Two battery packs lie side by side on the metal deck of a quadcopter and must not slide or chafe when it pitches. Design what lies between packs and deck. Sizes in mm from the deck's centre, y along the craft.

- Packs: up to 62 wide and 155 long each, 28 N together, held down by 20 mm webbing that also passes under their outer halves, 1.5 thick.
- The webbing comes up through middle slots 7 wide, from y = 28 to 54 on both sides of the centre, and through side slots whose inner edges are at x = ±26. All stay free.
- Deck vents at (±17, 0), 10 wide and 22 long, stay open.
- Screw heads at (±38, ±59) stand 1.65 above the deck.
- Outdoors, dust and damp; 500 a year.

Grip and a soft face call for rubber, and EPDM stands outdoor weather. The load is only 28 N, so the pad can be a flat piece, laser-cut from self-adhesive sheet with no tool to pay for.

Thickness comes from the screw heads: at 2 mm the pad's face lies above their 1.65 mm. It is also close to the 1.5 mm webbing that carries the packs' outer halves, so they lie nearly level.

Thickness alone does not keep the packs off the screw heads. These stand beyond the long edges, under the outer halves, and 0.15 mm higher than the webbing. A pack that leaned from a plain edge at x = ±25 to the webbing at the deck's edge, x = ±47, would pass only 0.05 mm above them; the pull of the webbing would take that up, and the pack would chafe on steel. So the pad has an ear at each corner, which reaches round the head to x = ±45 and holds the pack 0.35 mm above the steel. The ears begin at y = ±56, clear of the slots and of the webbing, which can shift in them as far as y = ±54. Toward the webbing the 7 mm room for each head is open, as the head itself comes almost to the ear's edge.

The pad is 132 mm long and 50 mm wide, 90 mm across the ears. Its long edges at x = ±25 stop 1 mm short of the side slots. Toward each end a 9 mm gap leaves the 7 mm middle slots free, and a bridge from y = -26 to 26 joins both halves, so one piece is stuck down in one go and the halves stay aligned. Two slots repeat the deck's vents. The packs lie over them, so slots closed in all round would leave the vents shut in flight. Each therefore runs out to the long edge, 22 mm wide, which gives the air a way out 2 mm high between deck and pack. Corners are rounded, 6 mm at the ends, so that they do not lift easily.

CAD program (CadQuery, mm):

```python
"""Battery pad."""

import cadquery as cq

VENT_X, VENT_W, VENT_L = 17, 10, 22
PAD_T, PAD_X, PAD_Y, PAD_GAP, PAD_BRIDGE = 2, 25, 66, 4.5, 26
HEAD_X, HEAD_Y, HEAD_ROOM = 38, 59, 3.5  # screw heads, and the room round the middle of each
EAR_X, EAR_Y = 45, 56  # the ears keep the packs off the heads, and begin clear of the webbing


def symmetric(half):
    return half + [(-x, y) for x, y in reversed(half)]


# A quarter of the outline, from the vent to the middle gap: corners (x, y, radius)
QUARTER = [
    (VENT_X - VENT_W / 2, VENT_L / 2, VENT_W / 2), (PAD_X, VENT_L / 2, 2),  # the vent runs out to the long edge, as the packs cover it
    (PAD_X, EAR_Y, 2), (HEAD_X - HEAD_ROOM, EAR_Y, 1), (HEAD_X - HEAD_ROOM, HEAD_Y + HEAD_ROOM, 3),  # round the screw head
    (HEAD_X + HEAD_ROOM, HEAD_Y + HEAD_ROOM, 3), (HEAD_X + HEAD_ROOM, EAR_Y, 1), (EAR_X, EAR_Y, 1),
    (EAR_X, PAD_Y, 6), (PAD_GAP, PAD_Y, 6), (PAD_GAP, PAD_BRIDGE, 2),
]

pad = (
    cq.Workplane("XY")
    .polyline(symmetric([(x, -y) for x, y, r in reversed(QUARTER)] + [(x, y) for x, y, r in QUARTER]))
    .close()
    .extrude(PAD_T)
)

for radius in sorted({r for x, y, r in QUARTER}):
    corners = [(x, y) for x, y, r in QUARTER if r == radius]
    pad = (
        pad.edges("|Z")
        .filter(lambda e: (round(abs(e.Center().x), 3), round(abs(e.Center().y), 3)) in corners)
        .fillet(radius)
    )

result = pad
```
